This rail closes the top of a delivery robot's cabinet frame on each side, running from front to back between two corner posts. The posts are 25 mm square aluminium tubes of 2 mm wall, with 631 mm clear between them. The rail's ends are welded to them, and the seams must be dressed flush with the posts.

A 2 mm aluminium sheet lies on the rail and carries electronics. It is held by 4 mm blind rivets at 39, 319 and 599 mm from the front post's face, on the rail's centreline.

A push on the robot's top bends each end of the rail with up to 42 N m. The sheet adds about 50 N. Indoors, under a cover. 600 are needed a year.

The posts set the outside: 25 mm square tube in the same 6063-T6, so faces line up and the weld joins like to like. A 2 mm wall gives 1308 mm³ of section modulus. The 42 N m makes 32 MPa, and about the same at the first rivet hole, half of what welded 6063 stands.

The tube is sawn to 631 mm. Its ends are bevelled 1.5 mm round the outside. The weld fills that groove, so metal remains in the joint after the seam is ground flush; a square butt would lose most of its seam.

Three 4.1 mm holes go through the top wall only. Blind rivets set from above, so the lower wall stays whole and no access is needed inside the tube.

CAD program (CadQuery, mm):

```python
"""Top rail. It lies along z about its middle: the front post's face is at z = -315.5, and the rail's top faces -y."""

import cadquery as cq

RIVET_HOLE = 4.1
TUBE, TUBE_WALL, FRAME_Y = 25, 2, (-311.5, 344.5)
WELD_PREP = 1.5  # the rails' ends are bevelled, so that their seams can be dressed flush
FRAME_MID = sum(FRAME_Y) / 2
TOP_RIVET_Y = (-260, 20, 300)

RAIL_L = FRAME_Y[1] - FRAME_Y[0] - TUBE
ONE_WALL = TUBE_WALL + 1

bar = (
    cq.Workplane("XY")
    .box(TUBE, TUBE, RAIL_L)
    .faces("|Z")
    .edges()
    .chamfer(WELD_PREP)
    .cut(cq.Workplane("XY").box(TUBE - 2 * TUBE_WALL, TUBE - 2 * TUBE_WALL, RAIL_L + 2))
)

rivet_holes = (
    cq.Workplane("XZ", origin=(0, -TUBE / 2, 0))
    .pushPoints([(0, y - FRAME_MID) for y in TOP_RIVET_Y])
    .circle(RIVET_HOLE / 2)
    .extrude(-ONE_WALL)
)

result = bar.cut(rivet_holes)
```
